Each of the four wheels on a greenhouse robot bolts to a piece that joins it to its axle, so 80 are needed a year. The axle is 20 mm thick with a 6 x 6 x 14 key standing 2.5 mm out of it; measured outward from its 25 mm shoulder, it ends at 18.5, where an M8 bolt pulls on a 26 mm washer. The wheel's disc is two steel sheets, 3 mm together, with a 30 mm bore and four M6 bolts on a 43 mm circle; its inner face must lie at 11.5, and a 4 mm ring lies under the bolt heads. One wheel may have to pass 40 N m and carry 300 N, in wet soil.

The key decides the material. 40 N m at a radius of 10 mm is 4,000 N, on 2.5 mm of height and the key's 8 mm of straight flank: 200 MPa. That leaves aluminium little margin when the drive reverses, and C45 takes it.

The hub is turned, with bore, rim face and boss in one chucking so that the wheel runs true. It is 19 long, so the washer pulls on the hub and not on the axle's end, which lies 0.5 deeper. A flange of 58 mm is 11.5 thick and tapped right through for the four M6 bolts. The boss beyond it is 29.8 across and centres the disc's 30 mm bore. It stands 7.5 proud, 0.5 more than disc and ring together.

The keyway is broached afterwards. It lies midway between two bolts, where the flange has most metal. Black paint covers the outside.

CAD program (OpenSCAD, mm):

```openscad
// Hub. z runs outward along the axle, whose 25 mm shoulder lies at z = 37.

$fn = 180;
eps = 0.01;

LEAD_IN = 0.5;

function ring(diameter, count, start = 45) =
    [for (k = [0 : count - 1])
        let (t = start + 360 * k / count)
        diameter / 2 * [cos(t), sin(t)]];

RIM_MID = 50;
RIM_T = 1.5;
RIM_BORE = 30;
HUB_HOLES = ring(43, 4);
HUB_D = 58;
HUB_FROM = 37;
HUB_TO = 56;
AXLE_D = 20;
KEY_W = 6;
KEYWAY = 12.8;
HUB_BORE = AXLE_D + 0.03;
HUB_BOSS = RIM_BORE - 0.2;

// Holes of diameter d, from z down to the given depth, open at both ends.
module drill(points, z, d, depth) {
    for (p = points)
        translate([p[0], p[1], z - depth - eps])
            cylinder(d = d, h = depth + 2 * eps);
}

// A box between the given limits.
module block(x, y, z) {
    translate([x[0], y[0], z[0]])
        cube([x[1] - x[0], y[1] - y[0], z[1] - z[0]]);
}

function both(half) = [-half, half];

// Revolves a half section (radius, z) about z.
module turned(points) {
    rotate_extrude()
        polygon(points);
}

bore = HUB_BORE / 2;
boss = HUB_BOSS / 2;
face = RIM_MID - RIM_T;
c = LEAD_IN;

difference() {
    turned([
        [bore + c, HUB_FROM],
        [HUB_D / 2 - c, HUB_FROM],
        [HUB_D / 2, HUB_FROM + c],
        [HUB_D / 2, face - c],
        [HUB_D / 2 - c, face],
        [boss, face],
        [boss, HUB_TO - c],
        [boss - c, HUB_TO],
        [bore, HUB_TO],
        [bore, HUB_FROM + c]
    ]);
    block([0, KEYWAY], both(KEY_W / 2), [HUB_FROM - eps, HUB_TO + eps]);
    drill(HUB_HOLES, face, 6, face - HUB_FROM);
}
```
